- A skirt round the foot of a pool cleaner. It spreads the suction over floor or wall, and helps the cleaner from one onto the other.
- Datum: the floor at the foot's middle. It turns freely in a groove of the foot, 102 mm across at its bottom, with walls at heights 8 and 12 mm. It gets there over a sole 122 mm across, by hand, and comes off for service.
- Two tabs of the foot hang down to a height of 12 mm, 66 to 69 mm from the middle.
- A weight hangs 61 mm above the floor, 188 mm from the middle.
- At most 520 mm across and 0.6 kg.
- 63 l/min must get in, with grit of 6 mm near the foot.
- Must not scratch liners. Chlorine and sun.
- 50,000 a year.

It has to stretch, seal and wear without scratching, which points to TPU. The bore is 103 mm and passes the sole with 122/103, an 18% stretch. The hub is 3.5 mm thick in the 4 mm groove, so it turns.

A 3 mm sheet falls from 7 mm above the floor near the foot to the floor at a radius of 186 mm. It weighs about 0.5 kg with its fins.

Thirty-six fins bring it to 470 mm. They are 31 mm high and lean out by about 45 degrees, so they meet a wall first and lift the edge. Scallops between them let the edge fold.

Forty-two holes in six spiral rows, 2,450 mm² in all, let water in. The innermost are 12 mm across, with 6.5 mm of height below their middles for grit.

It is injection moulded, fed evenly round the bore. The holes run the way the mould opens, so pins in it form them; drilling would mean 2.1 million holes a year in soft TPU.

The part in CadQuery (millimetres):

```python
"""Disc. The suction holds it to the floor; its hub turns in the foot's groove."""

import math
import cadquery as cq

DRAFT = 1                   # on faces that a mould half leaves
PLAY = 0.25                 # a side, on running fits
BREAK = 0.3                 # lead-in on thin walls
SINK = 1                    # how far a feature reaches into the wall that it stands on
GROOVE_R, GROOVE_BOTTOM, GROOVE_TOP = 51, 8, 12             # the disc's bearing
DISC_D, DISC_T = 470, 3
HUB_R, HUB_RING_R, HUB_STEP = 58, 73, 2                     # a raised ring round the foot
HUB_LAND = 1.5                                              # the straight part of its bore
CROWN_Z, SKIRT_R = 7, 186                                   # a shallow cone from that ring to where it lies on the floor
NOTCH_R, NOTCH_W, NOTCH_CORNER, TOOTH_R, TOOTH_TIP = 195, 14, 6, 211, 5
FINS, FIN_ROOT_R, FIN_T, FIN_TIP_R, FIN_TIP_Z = 36, 177, 3, 5.5, 25.5
SPIRALS = 6
DISC_HOLES = [(83, 22, 12), (96, 0, 11), (112, -20, 9), (130, -37, 8), (147, -51, 7), (164, -63, 6), (177, -76, 5)]     # radius, angle, diameter
SWIRL = [(86, 45), (100, 25), (118, 6), (137, -13), (157, -30), (176, -45)]     # radius, angle
SWIRL_R, SWIRL_H = 0.7, 0.5
CROWN_R = HUB_RING_R + HUB_STEP
FIN_TIP = (DISC_D / 2 - FIN_TIP_R, FIN_TIP_Z)


def lean(length, angle=DRAFT):
    return length * math.tan(math.radians(angle))


def polar(radius, angle, centre=(0, 0)):
    return centre[0] + radius * math.cos(math.radians(angle)), centre[1] + radius * math.sin(math.radians(angle))


def tangent_point(point, centre, radius, side):
    dx, dy = point[0] - centre[0], point[1] - centre[1]
    return polar(radius, math.degrees(math.atan2(dy, dx) + side * math.acos(radius / math.hypot(dx, dy))), centre)


def both_sides(corners):
    return [*corners, *((x, -y) for x, y in reversed(corners) if y)]


def ring(piece, count, start=0):
    return cq.Workplane("XY").polarArray(0, start, 360, count).eachpoint(lambda loc: piece.val().moved(loc))


def disc_top(radius):
    return DISC_T + CROWN_Z * max(SKIRT_R - radius, 0) / (SKIRT_R - CROWN_R)


FIN_HEEL = tangent_point((TOOTH_R, 0), FIN_TIP, FIN_TIP_R, 1)
DISC_UNDERSIDE = [(GROOVE_R + 2 * PLAY, GROOVE_BOTTOM + PLAY), (HUB_RING_R - HUB_STEP, GROOVE_BOTTOM + PLAY), (CROWN_R, CROWN_Z), (SKIRT_R, 0), (TOOTH_R, 0)]


def fin():
    """It leans out over the disc's edge, meets a wall first and lifts the edge onto it."""
    root = (FIN_ROOT_R, disc_top(FIN_ROOT_R) - SINK)
    crest = tangent_point(root, FIN_TIP, FIN_TIP_R, -1)
    top = FIN_TIP_Z + 2 * FIN_TIP_R
    section = both_sides([(-SINK, FIN_T / 2), (top, FIN_T / 2 - lean(top))])
    slab = cq.Workplane("YZ").polyline([(y, z) for z, y in section]).close().extrude(DISC_D)
    return (
        cq.Workplane("XZ")
        .moveTo(*root)
        .lineTo(SKIRT_R, SINK)
        .lineTo(TOOTH_R, 0)
        .lineTo(*FIN_HEEL)
        .tangentArcPoint(crest, relative=False)
        .close()
        .revolve(360, (0, 0, 0), (0, 1, 0))
        .intersect(slab)
    )


def swirl():
    """A fine raised line between two rows of holes."""
    path = cq.Edge.makeSpline([cq.Vector(*polar(r, a), disc_top(r) + SWIRL_H - SWIRL_R) for r, a in SWIRL])
    start = cq.Plane(path.startPoint(), (0, 0, -1), path.tangentAt(0))
    return cq.Workplane(start).circle(SWIRL_R).sweep(cq.Workplane(obj=path))


hub_top = GROOVE_TOP - PLAY
bore, hub_bottom = DISC_UNDERSIDE[0]
edge_r = TOOTH_R + DISC_T * (FIN_HEEL[0] - TOOTH_R) / FIN_HEEL[1]
disc = (
    cq.Workplane("XZ")
    .polyline([*DISC_UNDERSIDE, (edge_r, DISC_T), (SKIRT_R, DISC_T), (CROWN_R, disc_top(CROWN_R)),
               (HUB_RING_R, hub_bottom + DISC_T), (HUB_R, hub_top), (bore + BREAK, hub_top), (bore, hub_bottom + HUB_LAND)])
    .close()
    .revolve(360, (0, 0, 0), (0, 1, 0))
)

# Scallops between the fins let the edge fold up a wall
mouth_r = edge_r + SINK
notch = (
    cq.Workplane("XY")
    .polyline(both_sides([(mouth_r, lean(mouth_r, 180 / FINS) - TOOTH_TIP / 2), (NOTCH_R, NOTCH_W / 2)]))
    .close()
    .extrude(GROOVE_TOP, both=True)
    .edges("|Z").edges("<X")
    .fillet(NOTCH_CORNER)
)
disc = disc.cut(ring(notch, FINS, 180 / FINS))

# Holes in spiral rows keep a film of water under the disc, and let seeds and grit in to the foot
for radius, angle, d in DISC_HOLES:
    disc = disc.cut(cq.Workplane("XY").polarArray(radius, angle, 360, SPIRALS).circle(d / 2).extrude(GROOVE_TOP))

disc = disc.union(ring(swirl(), SPIRALS)).union(ring(fin(), FINS))

result = disc
```
